This pin joins a push rod's clevis to the crank that drives it, in a pallet truck's lift.

- Clevis: 31.75 mm wide, slot 20.4, both ears bored 20.
- In the slot turns the crank's eye, with a greased bush 20 mm in bore and 20 long. It swings 41° at each lift.
- Force across the pin: 27 kN with a centred load, 36 kN with the pallet aside.
- The pin must not turn in the clevis, or it would wear the ears.
- It goes in from the outer side. On the inner side a plate stands only 5.4 mm from the clevis. With the forks down, its lower edge covers just the top 3 mm of the pin's end.
- It must come out again for service.
- 600 a year.

With 36 kN in the middle, each ear carries 18 kN about 8 mm from the centre of the load's half. That bends a 20 mm pin to 18,000 × 8 / 785 = 183 MPa, with 57 MPa of shear. 42CrMo4 carries that easily. I harden and grind it because the bush runs on it at 90 MPa.

The pin is turned with a 3 mm head. Under the head the first 5.5 mm are 20.05 mm, a tight fit in the ear, which is 5.7 thick; so the pin stays still and the crank turns. The rest is 19.95 and slides in.

A circlip closes the inner end. Its groove starts 0.2 mm beyond the clevis, and the pin ends 3.7 mm beyond it, which leaves 1.7 mm to the plate. A nut wouldn't fit there.

For service the truck stands on supports with its forks down and empty. With the circlip off, a 10 mm drift passes under the plate's edge, 6.6 mm from the pin's centre, and drives the pin outward. After 6 mm the tight seat is out of the ear, and the pin slides.

The part in FreeCAD (millimetres):

```python
"""Clevis pin."""

import FreeCAD as App
import Part
from FreeCAD import Vector

CIRCLIP = {16: (15.2, 1, 1.1), 20: (19, 1.2, 1.3), 30: (28.6, 1.5, 1.6), 40: (37.5, 1.75, 1.85)}  # DIN 471: groove, ring, slot
PIN_PLAY, PIN_HEAD, PIN_FLOAT, PIN_END, PIN_TIGHT, PIN_SEAT = 0.05, 3, 0.8, 3.5, 0.05, 6
CLEVIS_W = 31.75
CLEVIS_GRIP = CLEVIS_W - 0.6


def section(*corners):
    """Half the section of a round piece, as diameters and heights."""
    points = [Vector(d / 2, 0, z) for d, z in corners]
    return Part.Face(Part.makePolygon(points + points[:1]))


def groove(d, seat, z):
    """Corners of a circlip groove that starts at z."""
    floor, _, slot = CIRCLIP[d]
    return [(seat, z), (floor, z), (floor, z + slot), (seat, z + slot)]


def headed_pin(d, grip, crown=None):
    """The head bears on z = 0. A tight seat under it keeps the pin from turning; a circlip closes the grip. With a crown the head is a flat cone."""
    seat, end = d - PIN_PLAY, grip + PIN_FLOAT + PIN_END
    head = [(crown, -PIN_HEAD), (d + 6, -0.5)] if crown else [(d + 5, -PIN_HEAD), (d + 6, 0.5 - PIN_HEAD)]
    profile = section((0, -PIN_HEAD), *head, (d + 6, 0), (d + PIN_TIGHT, 0), (d + PIN_TIGHT, PIN_SEAT - 0.5), (seat, PIN_SEAT),
                      *groove(d, seat, grip + PIN_FLOAT), (seat, end - 0.8), (seat - 1.6, end), (0, end))
    return Part.makeSolid(profile.revolve(Vector(0, 0, 0), Vector(0, 0, 1), 360))


result = headed_pin(20, CLEVIS_GRIP)
Part.show(result)
```
